This part holds the micro servo of a robot's gripper and links the lifting arm behind it to the fixed finger in front. Datum: the arm's vertical face, y 0, at the servo's tab plane, z 0.

- Arm: 4 mm holes at x ±8, z 8. Its side walls leave 29 mm between them.
- Fixed finger's plate: back at y 48, 4 mm holes at x ±8, z 8.
- Servo: body 22.6 × 12.2, middle at y 26.8. It goes in from below, and its tabs bear upwards at z 0. M2 screws at y 12.8 and 40.8.
- Its fixed lead, a ribbon 4.0 × 1.3, leaves the body's front end above the tabs and must get through too.

The load is a 50 g piece up to 117 ahead of the arm's face, plus about 40 g of servo and fingers near y 60. Classroom use, 5,000 a year.

Three faces are given, two upright and one level, so the part is a U: a 48 mm web with a flange at each end. I pierce and blank it from 1.5 mm aluminium 5052-H32 and bend it twice.

The window is 12.6 × 23.0, 0.2 clear of the servo all round. At its front a notch 4.4 × 1.4 passes the lead. The front screw lies so close that its hole would break into the notch, so the notch runs on as a keyhole 2.4 wide to the screw. The rear screw has its own 2.4 hole.

With 24 mm of width, 5.7 remains on each side of the window. At its rear end the moment is 0.49 N × 102 mm + 0.39 N × 45 mm = 68 N mm: 68 / (11.4 × 1.5² / 6) = 16 MPa, which is low.

Each flange is 12.5 high with three 4 mm holes. Free corners are rounded to 3.9.

CAD program (FreeCAD, mm):

```python
"""Grip bracket. Here y 0 is the middle of the web, 24 mm ahead of the arm's face; x and z are as in the brief."""

import math

import FreeCAD as App
import Part
from FreeCAD import Vector

PITCH, HOLE = 8, 4
SHEET, BEND_R = 1.5, 1.5
CORNER_R = 3.9
BEAM_LEG = 12.5
GRIP_BRACKET_W, GRIP_BRACKET_L, GRIP_BRACKET_HOLES = 24, 48, (3, 1)
M2_CLEAR = 2.4
WINDOW_R, LEAD_NOTCH = 0.8, (4.4, 1.4)     # the notch lets a servo's lead through its window
GRIP_U = 10
CRADLE_BACK = -3 * PITCH
PLATE_U = CRADLE_BACK + SHEET + GRIP_BRACKET_L
MICRO_L, MICRO_W, MICRO_OFFSET, MICRO_HOLES = 22.6, 12.2, 5.7, 28


def grid(nx, ny, x=0, y=0):
    return [(x + PITCH * (i - (nx - 1) / 2), y + PITCH * (j - (ny - 1) / 2)) for i in range(nx) for j in range(ny)]


def rounded_outline(corners):
    """corners: point and radius; every corner is square."""
    arcs = []
    for i, (point, r) in enumerate(corners):
        back = (corners[i - 1][0] - point).normalize()
        ahead = (corners[(i + 1) % len(corners)][0] - point).normalize()
        middle = point + (back + ahead) * (r * (1 - math.sqrt(0.5)))
        arcs.append((point + back * r, middle, point + ahead * r, r))
    edges = []
    for i, (start, middle, end, r) in enumerate(arcs):
        if r:
            edges.append(Part.Arc(start, middle, end).toShape())
        edges.append(Part.LineSegment(end, arcs[(i + 1) % len(arcs)][0]).toShape())
    return Part.Face(Part.Wire(edges))


def bent_section(x, width, leg):
    """A C section across x, with its outer face on z = 0 and a leg at each side."""
    outer, inner = width / 2, width / 2 - SHEET
    corners = [
        (-outer, leg, 0), (-outer, 0, BEND_R + SHEET), (outer, 0, BEND_R + SHEET), (outer, leg, 0),
        (inner, leg, 0), (inner, SHEET, BEND_R), (-inner, SHEET, BEND_R), (-inner, leg, 0),
    ]
    return rounded_outline([(Vector(x, y, z), r) for y, z, r in corners])


def channel(length, width, leg, columns, rows=1):
    """A C section along x with its web on z = 0, and holes in both flanges."""
    part = bent_section(-length / 2, width, leg).extrude(Vector(length, 0, 0))
    corners = [e for e in part.Edges if abs(e.CenterOfMass.z - leg) < 1e-4 and abs(e.Length - SHEET) < 1e-4]
    part = part.makeFillet(CORNER_R, corners)
    holes = [
        Part.makeCylinder(HOLE / 2, width + 2, Vector(x, -width / 2 - 1, z), Vector(0, 1, 0))
        for x, z in grid(columns, rows, y=PITCH * (rows + 1) / 2)
    ]
    return part.cut(holes)


def servo_window(middle, size, end, keyhole=0):
    """Corners and radii of a window. The notch at one end passes the lead, and runs on to a screw that far from the middle."""
    (w, length), (notch, deep) = size, LEAD_NOTCH
    half = [(w / 2, -length / 2, WINDOW_R), (w / 2, length / 2, WINDOW_R), (notch / 2, length / 2, 0.5), (notch / 2, length / 2 + deep, 0.5)]
    if keyhole:
        half += [(M2_CLEAR / 2, length / 2 + deep, 0.4), (M2_CLEAR / 2, keyhole + M2_CLEAR / 2, M2_CLEAR / 2 - 0.1)]
    return [(side * x, middle + end * y, r) for side in (1, -1) for x, y, r in half[::side]]


def grip_bracket_cuts():
    """The window for a micro servo, and the hole for its rear tab."""
    y = GRIP_U - MICRO_OFFSET - (PLATE_U - GRIP_BRACKET_L / 2)
    return servo_window(y, (MICRO_W + 0.4, MICRO_L + 0.4), 1, MICRO_HOLES / 2), [(0, y - MICRO_HOLES / 2)]


window, holes = grip_bracket_cuts()
part = channel(GRIP_BRACKET_W, GRIP_BRACKET_L, BEAM_LEG, *GRIP_BRACKET_HOLES)
cuts = [rounded_outline([(Vector(x, y, -SHEET), r) for x, y, r in window]).extrude(Vector(0, 0, 3 * SHEET))]
cuts += [Part.makeCylinder(M2_CLEAR / 2, 3 * SHEET, Vector(x, y, -SHEET)) for x, y in holes]

result = part.cut(cuts)
Part.show(result)
```
